An operator pushes a round carriage along a 38.1 mm tube; magnets in it drag a shaft inside. This part closes the carriage's rear end. We make 12 a year.

The housing is 80 outside with a 60.2 bore, and its rim is the datum. Two ring magnets, 60 x 40, lie in the bore with a steel ring between them. They may push toward the open end. The last one's face is 14 inside the rim. Magnets are brittle: keep them in place, but don't squeeze them.

The part also holds a plastic sleeve, 45.08 outside, 38.45 inside and 18.5 long, on which this end of the carriage slides. Nothing else may touch the tube.

At home the carriage runs against a collar clamped on the tube, 60 across, which should meet a plain flat face. Clean room air, 15 to 40 °C; it comes off before any bake.

One turned piece closes the housing, keeps the magnets in and carries the sleeve. 6061-T6 is light to push and does not divert the magnets' field.

A disc 7 thick seats on the housing's rim. From it a spigot, 60.1 across, reaches 13.8 into the bore and stops 0.2 short of the magnet. At these sizes the screws clamp metal on metal, and the magnets are held without being squeezed. But a fixed reach is not to be relied on: ring magnets are commonly sold to ±0.1 in thickness, so two thick ones use up the 0.2, and any error in the turned lengths then lets the screws squeeze them. So each cap is turned last, to suit its own carriage: measure the depth of the housing's bore and the thickness of the three rings, and make the spigot's reach 0.2 less than the difference. The program draws the 13.8 that the nominal sizes give; two magnets 0.1 too thick make it 13.6.

The spigot also gives the sleeve its length. Its seat is 45 across, for a press fit, and is bored 18.8 deep from the spigot's finished end, so the sleeve lies wholly inside at any reach. A lip 2 thick at the outer end, or 1.8 with the two thick magnets, keeps the sleeve from working out. The lip's bore is 39.5, which stays 0.7 clear of the tube.

Four M4 screws stand on a 69 circle, their heads sunk 4.5. The counterbores begin 30.75 from the axis, just outside the collar's 30 radius, so the collar meets an unbroken face.

CAD program (CadQuery, mm):

```python
"""Carriage cap. Its outer face is at z = 0."""

import cadquery as cq

CLEAR = {2: 2.4, 3: 3.4, 4: 4.5, 5: 5.5, 6: 6.6, 8: 9}
COUNTERBORE = {3: 6, 4: 7.5, 5: 9.5, 6: 11}
EDGE = 0.5
CARRIAGE_D = 80
CARRIAGE_L = 80
MAGNET_L = 15
POLE_L, MAGNET_PLAY = 8, 0.2
STACK_L = 2 * MAGNET_L + POLE_L
END_WALL = (CARRIAGE_L - STACK_L) / 2
SLEEVE_D = 45
LIP_BORE, LIP_T = 39.5, 2
COVER_T, COVER_EDGE, COVER_SPIGOT_D = 7, 1, 60.1
COVER_CIRCLE = 69
COVER_SCREW_SUNK = 4.5
# At nominal sizes: each cap's spigot is turned to suit its measured housing and rings
COVER_L = END_WALL - MAGNET_PLAY

spigot = cq.Workplane("XY").circle(COVER_SPIGOT_D / 2).extrude(-COVER_L)

cap = (
    cq.Workplane("XY")
    .circle(CARRIAGE_D / 2)
    .extrude(-COVER_T)
    .faces(">Z")
    .edges()
    .fillet(COVER_EDGE)
    .union(spigot)
    .faces("<Z")
    .edges()
    .chamfer(EDGE)
)

cap = cap.faces(">Z").workplane(origin=(0, 0, 0)).hole(LIP_BORE)
cap = (
    cap.faces("<Z")
    .workplane(origin=(0, 0, 0))
    .circle(SLEEVE_D / 2)
    .cutBlind(-(COVER_L - LIP_T))
)
cap = (
    cap.faces(">Z")
    .workplane(origin=(0, 0, 0))
    .polarArray(COVER_CIRCLE / 2, 45, 360, 4)
    .cboreHole(CLEAR[4], COUNTERBORE[4], COVER_SCREW_SUNK)
)

result = cap
```
